- Guards the live leads of a small pouch cell from the sides, and gives a cover film, laid later, something to rest on.
- Datum: middle of the cell's lower front edge. The cell is 10 mm wide, 3 mm thick and 9.4 mm long, with rounded edges.
- Two leads loop out of its front, up to 2.85 mm high and 0.75 mm ahead, in bends of 0.3 mm outside radius. Their soldered toes end about 1.6 mm ahead, on a circuit board that is 0.3 mm below the datum and rises forwards at 7 degrees to the cell's underside.
- The cover film will slope down forwards over the leads at 58 degrees.
- Fingers brush it during handling; it carries no other load.
- The cell has to stay visible for inspection over its rear half.
- One per device, 50 devices a year.

A single piece of 0.1 mm self-adhesive PET, cut flat and folded down at both sides, weighs almost nothing and grips the cell without a fixing. The top runs from 0.45 mm ahead of the cell to 3.8 mm behind its front edge, which gives the adhesive room and leaves the rear half bare.

The sides do the guarding. They reach 2.2 mm ahead, past the soldered toes, and hang to 0.3 mm above the cell's underside, so they don't catch on the circuit board. Their front edges slope at the 58 degrees of the film to come, to back it on each side when a finger presses it. If they sloped down directly from the front of the top, the leads' bends would stand 0.17 mm proud of them, and a pressed film would land on the live leads first. So each side steps 0.35 mm forward just below its fold, and its sloping edge stands 0.08 mm proud of the leads. Between the sides a finger can still bow the film onto the leads; there only the film itself insulates them. The folds have an inside radius of 0.2 mm.

The model, in OpenSCAD:

```openscad
/* Cell wrap. Tape round the terminal end: a top, and two sides that reach forward beside the leads. */

$fn = 96;
eps = 0.01;

CELL_W = 10;
CELL_T = 3;
WRAP_T = 0.1;
WRAP_R = 0.2;
WRAP_FROM = -0.45;
WRAP_TO = 3.8;
WRAP_HEM = 0.3;
WRAP_SHOULDER = [-0.8, 2.7];
WRAP_CHEEK = [-2.2, 0.45];  // from shoulder to cheek the edge stands proud of the leads
WRAP_HALF = CELL_W / 2 - WRAP_R;
WRAP_FOLD_Z = CELL_T - WRAP_R;
WRAP_SIDE = [
    [WRAP_FROM, WRAP_FOLD_Z],
    WRAP_SHOULDER,
    WRAP_CHEEK,
    [WRAP_CHEEK[0], WRAP_HEM],
    [WRAP_TO, WRAP_HEM],
    // straight up past the folds and the top
    [WRAP_TO, CELL_T + WRAP_T + eps],
    [WRAP_FROM, CELL_T + WRAP_T + eps]
];

// Section across the cell, rounded by r at the two folds and open downwards from z
module section(r, z) {
    hull() {
        for (side = [-1, 1])
            translate([side * WRAP_HALF, WRAP_FOLD_Z])
                circle(r);
        translate([-WRAP_HALF - r, z])
            square([2 * (WRAP_HALF + r), WRAP_FOLD_Z - z]);
    }
}

// The tape, folded over both edges of the cell
module tape() {
    translate([WRAP_CHEEK[0] - eps, 0, 0])
        rotate([90, 0, 90])
            linear_extrude(WRAP_TO - WRAP_CHEEK[0] + 2 * eps)
                difference() {
                    section(WRAP_R + WRAP_T, 0);
                    section(WRAP_R, -eps);
                }
}

module wrap() {
    intersection() {
        tape();
        rotate([90, 0, 0])
            linear_extrude(CELL_W + 2 * WRAP_T + 2 * eps, center = true)
                polygon(WRAP_SIDE);
    }
}

wrap();
```
